This is the fixed half of a scaffold tube clamp. Two identical ones turn fully on each other, back to back. Datum: centre of the face where they meet; z toward the tube, tube along y.

- Tube: 48.3 mm, axis at x 0, z 38.65; drops in along z.
- Cap hinge: 10 mm pin at x 35, z 30. The cap's fork is 15.2 mm wide; its cheeks turn within 10 mm of the pin's axis, and a heel reaching 15 mm from it must stop after at least 90° of opening.
- Bolt eye: 20 mm ball, 14 mm over flats, on a 10 mm pin at x -35.5, z 22.5; the bolt swings outward.
- Both pins have 35.8 mm between heads.
- Swivel rivet: 14 mm shank, 15.9 mm long through both saddles, 0.9 mm end play. Its 20 mm ends, up to 5.5 mm high, stay below the tube.
- Loads: bolt 18 kN, hinge 17 kN, 6 kN along the tube.
- Outdoors, thrown about; 400,000 a year.

At 400,000 a year, with rough handling, I drop forge it in C45 and hot-dip it with 70 microns of zinc. The seat, the recess and the gap between the ears come from the dies, with draft and rounded rims; the recess's floor is then faced on the mill, with the 14.5 mm swivel hole.

The rivet's length fixes the floor: (15.9 - 0.9) / 2 = 7.5 mm. The seat's lowest point is at 14.5 mm, so the 21 mm recess is 7 mm deep and hides a 5.5 mm end even with all the play on one side. A 30 mm boss carries the thrust and holds the backs apart, so the halves turn freely.

The ears stand 14.8 mm apart at their narrowest, for the 14 mm eye. The lug is broached to 14.5 mm, which leaves the fork about 0.2 mm a side after zinc. The same stroke cuts a shoulder 12 mm from the hinge axis: the cheeks pass it and the heel stops on it. Pin holes are 10.4 mm, to stay free after galvanising.

CAD program (CadQuery, mm):

```python
"""Saddle."""

from math import cos, radians, sin, tan

import cadquery as cq

TUBE_D = 48.3  # EN 39 scaffold tube
SEAT_R, SEAT_Z = TUBE_D / 2 + 0.1, 14.5  # seats for that tube, with room for the zinc; lowest point of the saddle's seat
HINGE, PIVOT = (35, 30), (-35.5, 22.5)  # x, z
DRAFT, FLANK_H = 5, 32
EDGE_R, CREASE_R = 2, 4
FLASH_H, FLASH_W = 0.25, 1.2  # the ridge that trimming leaves
REACH = 50  # beyond the sides of the forging
RIM_R = 1.5
LUG_W = 14.5
BROACH_R = 1.5
PIN_HOLE = 10.4
SADDLE_OUTLINE = [(-49.5, 17, 3), (-27, 4.5, 50), (25, 4.5, 5), (30, 11.5, 5), (22.5, 31.5, 2.2), (-23.5, 33, 9), (-41.5, 33, 8)]
LUG_OUTLINE = [(18, 5.5, 3), (36, 6.5, 40), (49.5, 15.5, 4), (47.5, 33, 5), (39, 42, 8), (27.5, 39.5, 8)]
SADDLE_PARTING = [(-54, 21, 33), (-36, 14, 35.5), (-18, 11.5, 39), (0, 10.5, 41), (18, 10.5, 39), (36, 13, 35.5), (54, 20, 33)]
SADDLE_BACK, LUG_BACK = (8, 14, 45), (42, 30, 18)
LUG_FORGED_W, SHOULDER_TILT, SHOULDER_X = 19.5, 20.5, 31.3  # the lug's flanks are broached along the shoulder
BOSS_D, BOSS_H, BOSS_DRAFT = 30, 8, 28  # its upper part lies inside the back
EAR_GAP = [(-22.5, -2), (-25, 12, 10), (-23.5, 24, 2.5), (-5, 35)], 14.8, 3
SWIVEL_HOLE, RECESS_D, RECESS_Z = 14.5, 21, 7.5
RECESS_FORGED_D, RECESS_STOCK, RECESS_DRAFT = 21.5, 1.2, 7


def cross_section(width, back):
    """Across a forging, widest at its parting line: drafted toward the seat, rounded toward the back."""
    lean, radius, sweep = back
    x, y = width / 2, CREASE_R * tan(radians(lean - DRAFT) / 2)
    foot = x - FLANK_H * sin(radians(DRAFT)), y - FLANK_H * cos(radians(DRAFT))
    middle, end = [
        (
            x + radius * (cos(radians(lean + turn)) - cos(radians(lean))),
            y + radius * (sin(radians(lean + turn)) - sin(radians(lean))),
        )
        for turn in (sweep / 2, sweep)
    ]
    outline = (
        cq.Workplane("XY")
        .moveTo(*foot)
        .lineTo(x, y)
        .threePointArc(middle, end)
        .lineTo(-end[0], end[1])
        .threePointArc((-middle[0], middle[1]), (-x, y))
        .lineTo(-foot[0], foot[1])
        .close()
        .val()
    )
    return cq.Sketch().face(outline).vertices(">X or <X").fillet(CREASE_R).reset().wires().val()


def side_view(corners, seat=None):
    """An outline with its corners rounded, less the tube's seat."""
    side = cq.Sketch().polygon([corner[:2] for corner in [*corners, corners[0]]])
    if seat:
        side = side.push([seat]).circle(SEAT_R, mode="s").reset()
    for x, z, radius in [corner for corner in corners if len(corner) == 3]:
        side = side.vertices(cq.selectors.NearestToPointSelector((x, z))).fillet(radius).reset()
    return side.wires().val()


def across(side):
    """A side view extruded beyond both sides of the forging."""
    return cq.Workplane("XZ", origin=(0, REACH, 0)).placeSketch(cq.Sketch().face(side)).extrude(2 * REACH)


def stations(parting, up=1):
    """Planes across a parting line, each with the width there; up is 1 if the back is above, else -1."""
    return [(cq.Plane((x, 0, z), (0, up, 0), (1, 0, 0)), width) for x, z, width in parting]


def lofted(wires):
    """A smooth solid through the given sections."""
    return cq.Workplane(obj=cq.Solid.makeLoft(wires).clean())


def seams(body, *parts):
    """The edges of a body that none of its parts had before."""
    old = cq.Compound.makeCompound([edge for part in parts for edge in part.edges().vals()])
    return body.edges().filter(
        lambda edge: cq.Vertex.makeVertex(*edge.positionAt(0.5).toTuple()).distance(old) > 1e-3
    )


def forged(side, parting, back, up):
    """A side view between drafted flanks."""
    flanks = lofted([cross_section(width, back).moved(plane.location) for plane, width in stations(parting, up)])
    blank = across(side)
    return seams(flanks.intersect(blank), flanks, blank).fillet(EDGE_R)


def flash_line(side, parting):
    """The trimmed ridge along both flanks."""
    ridges = []
    for plane, width in stations(parting):
        crest, foot = width / 2 + FLASH_H, width / 2 - 2 * FLASH_H
        ridge = cq.Wire.makePolygon([(crest, 0, 0), (foot, FLASH_W, 0), (foot, -FLASH_W, 0)], close=True)
        ridges.append(ridge.moved(plane.location))
    inset = side.offset2D(-0.9 * EDGE_R)[0]
    return lofted(ridges).intersect(across(inset)).mirror("XZ", union=True)


def gap(root, width, radius, parting, way):
    """What the dies keep free between two prongs, drafted both ways from the parting line; way is 1 if it opens toward +x, else -1."""
    mouth = [(way * 2 * REACH, root[-1][1]), (way * 2 * REACH, -REACH / 2), (root[0][0], -REACH / 2)]
    narrow, wide = width / 2, width / 2 + REACH * tan(radians(DRAFT))
    waist = (
        cq.Sketch()
        .polygon([
            (wide, -REACH), (narrow, 0), (wide, REACH),
            (-wide, REACH), (-narrow, 0), (-wide, -REACH), (wide, -REACH),
        ])
        .vertices(">>Y[1]")
        .fillet(CREASE_R)
        .reset()
        .wires()
        .val()
    )
    room = lofted([waist.moved(plane.location) for plane, _ in stations(parting)])
    room = room.intersect(across(side_view([*root, *mouth])))
    x, z, _ = root[1]
    right, left = [cq.selectors.NearestToPointSelector((x, y, z)) for y in (-width / 2, width / 2)]
    return room.edges(right + left).fillet(radius)


def pocket(x, z, diameter, draft):
    """What a die keeps free above a round, flat floor."""
    return (
        cq.Workplane("XY", origin=(x, 0, z))
        .circle(diameter / 2)
        .extrude(SEAT_R, taper=-draft)
        .faces("<Z")
        .edges()
        .fillet(EDGE_R)
    )


def broached(tilt, x, width, places):
    """What a broach takes away from x outward; it runs along z, with the forging tilted about y."""
    return (
        cq.Workplane("XY", origin=(0, 0, -REACH))
        .pushPoints([(x + REACH / 2, y) for y in places])
        .rect(REACH, width)
        .extrude(2 * REACH)
        .edges("|Z")
        .fillet(BROACH_R)
        .rotate((0, 0, 0), (0, 1, 0), -tilt)
    )


def saddle_forging():
    side = side_view(SADDLE_OUTLINE, (0, SEAT_Z + SEAT_R))
    forging = forged(side, SADDLE_PARTING, SADDLE_BACK, -1)

    boss = cq.Workplane("XY").circle(BOSS_D / 2).extrude(BOSS_H, taper=-BOSS_DRAFT)
    joined = forging.union(boss)
    forging = seams(joined, forging, boss).add(joined.faces("<Z").edges()).fillet(EDGE_R)

    lug = forged(side_view(LUG_OUTLINE), [(x, z, LUG_FORGED_W) for x, z, _ in SADDLE_PARTING], LUG_BACK, -1)
    forging = seams(forging.union(lug), forging, lug).fillet(EDGE_R)

    for room in (
        gap(*EAR_GAP, SADDLE_PARTING, -1),
        pocket(0, RECESS_Z + RECESS_STOCK, RECESS_FORGED_D, RECESS_DRAFT),
    ):
        forging = seams(forging.cut(room), forging, room).fillet(RIM_R)

    return forging.union(flash_line(side, SADDLE_PARTING))


pins = (
    cq.Workplane("XZ", origin=(0, REACH, 0))
    .pushPoints([PIVOT, HINGE])
    .circle(PIN_HOLE / 2)
    .extrude(2 * REACH)
)

saddle = (
    saddle_forging()
    .cut(broached(SHOULDER_TILT, SHOULDER_X, LUG_W, (-LUG_W, LUG_W)))
    .cut(pins)
    .copyWorkplane(cq.Workplane("XY", origin=(0, 0, RECESS_Z + SEAT_R)))
    .pushPoints([(0, 0)])
    .cboreHole(SWIVEL_HOLE, RECESS_D, SEAT_R)
)

result = saddle
```
